A cordless pipette controller has a small diaphragm pump. This part closes the pump's front and connects its valves to two hoses.

Datum: the rear face, centred on the 18 mm square chamber plate behind it; x right, y up, seen from the front.

- A rubber valve sheet is clamped against this face. Four 3.4 mm collars at (±7, ±7) meet the face and take the force of 1.7 mm screws.
- A 1.6 mm dowel at (0, -5.5) reaches 1.2 mm past the face.
- Inlet flap: 2.4 mm wide, centred at (3.1, 2.8). It shuts against this part.
- Outlet flap: as wide, centred at (-3.1, 2.8), hinged 2.7 mm away, downward and outward at 45 degrees. It needs 0.8 mm to lift.
- Silicone hoses, 2.5 mm bore and 4.5 mm outside, come from above, each over its port.
- Housing ribs stand 3.2 mm forward of the datum, beyond x = ±6, for y from -3 to 3.
- Air: 5 mL/s, up to 0.3 bar.
- Make 20,000 a year.

Two ports, a flap's pocket and two hose nipples go into one acetal moulding, a 3 mm plate that fits behind the housing's ribs.

The inlet port is a 1.5 mm hole in the flat face, so the 2.4 mm flap has a seat all round. On the outlet side a pocket 0.8 mm deep and 4 mm wide gives the flap room to lift.

The airways are 1.4 mm bores, 2.4 mm forward of the face. That leaves 0.9 mm of wall in front of the pocket; at the plate's mid-thickness none would be left. So far forward they would break out of the plate's front, so each runs in a 3.6 mm round ridge with 1.1 mm of wall.

Both nipples point up, so one slide cores both airways. The mould parts at their axes, which frees the barbs. They are 3 mm across, to stretch the 2.5 mm hose. At 6.2 mm pitch the stretched hoses, about 4.8 mm across, stay clear of each other.

The dowel's hole is blind and off centre, so the head fits only one way round.

CAD program (CadQuery, mm):

```python
"""Pump head."""

import cadquery as cq

NIPPLE_D = 3
NIPPLE_L = 5.5
AIRWAY = 1.4
PLATE_W = 18
PUMP_SCREW_PITCH = 14
PUMP_HOLE = 1.9
HEAD_T = 3
FLAP_X = 3.1
FLAP_Y = 2.8
PORT_D = 1.5
PIPE_Z = 2.4
FLAPS = [(FLAP_X, FLAP_Y), (-FLAP_X, FLAP_Y)]  # inlet, outlet
DOWEL, DOWEL_D = (0, -5.5), 1.6  # the sheet and the head fit only one way round


def nipple(root):
    """A barbed hose nipple along y, on a stalk that starts at the origin."""
    r, tip = NIPPLE_D / 2, root + NIPPLE_L
    return (
        cq.Workplane("XY")
        .polyline([(0, 0), (r, 0), (r, tip - 2.2), (r + 0.12, tip - 2.2), (r - 0.15, tip), (0, tip)])
        .close()
        .revolve(360, (0, 0, 0), (0, 1, 0))
    )


def flap(width, depth):
    """The recess round a valve's flap, about its port."""
    r = width / 2
    return (
        cq.Workplane("XY")
        .moveTo(-r, 0)
        .lineTo(-r, 2.7)
        .lineTo(r, 2.7)
        .lineTo(r, 0)
        .threePointArc((0, -r), (-r, 0))
        .close()
        .extrude(depth)
    )


def pump_plate(thickness):
    return (
        cq.Workplane("XY")
        .box(PLATE_W, PLATE_W, thickness, centered=(True, True, False))
        .edges("|Z")
        .fillet(1.5)
        .faces(">Z")
        .workplane(origin=(0, 0, 0))
        .rarray(PUMP_SCREW_PITCH, PUMP_SCREW_PITCH, 2, 2)
        .hole(PUMP_HOLE)
    )


pipes = (
    cq.Workplane("XZ", origin=(0, PLATE_W / 2, PIPE_Z))
    .pushPoints([(-FLAP_X, 0), (FLAP_X, 0)])
    .circle(1.8)
    .extrude(PLATE_W / 2 - 0.5)
)
airways = (
    cq.Workplane("XZ", origin=(0, FLAP_Y - 0.3, PIPE_Z))
    .pushPoints([(-FLAP_X, 0), (FLAP_X, 0)])
    .circle(AIRWAY / 2)
    .extrude(-15)
)
ports = cq.Workplane("XY").pushPoints(FLAPS).circle(PORT_D / 2).extrude(PIPE_Z + 0.8)
dowel_hole = cq.Workplane("XY").pushPoints([DOWEL]).circle(DOWEL_D / 2 + 0.1).extrude(1.6)
outlet_flap = flap(4, 0.8).rotate((0, 0, 0), (0, 0, 1), 135).translate((*FLAPS[1], 0))

head = pump_plate(HEAD_T).union(pipes)
for x in (FLAP_X, -FLAP_X):
    head = head.union(nipple(1).translate((x, PLATE_W / 2 - 1, PIPE_Z)))
head = head.cut(airways).cut(ports).cut(dowel_hole).cut(outlet_flap)

result = head
```
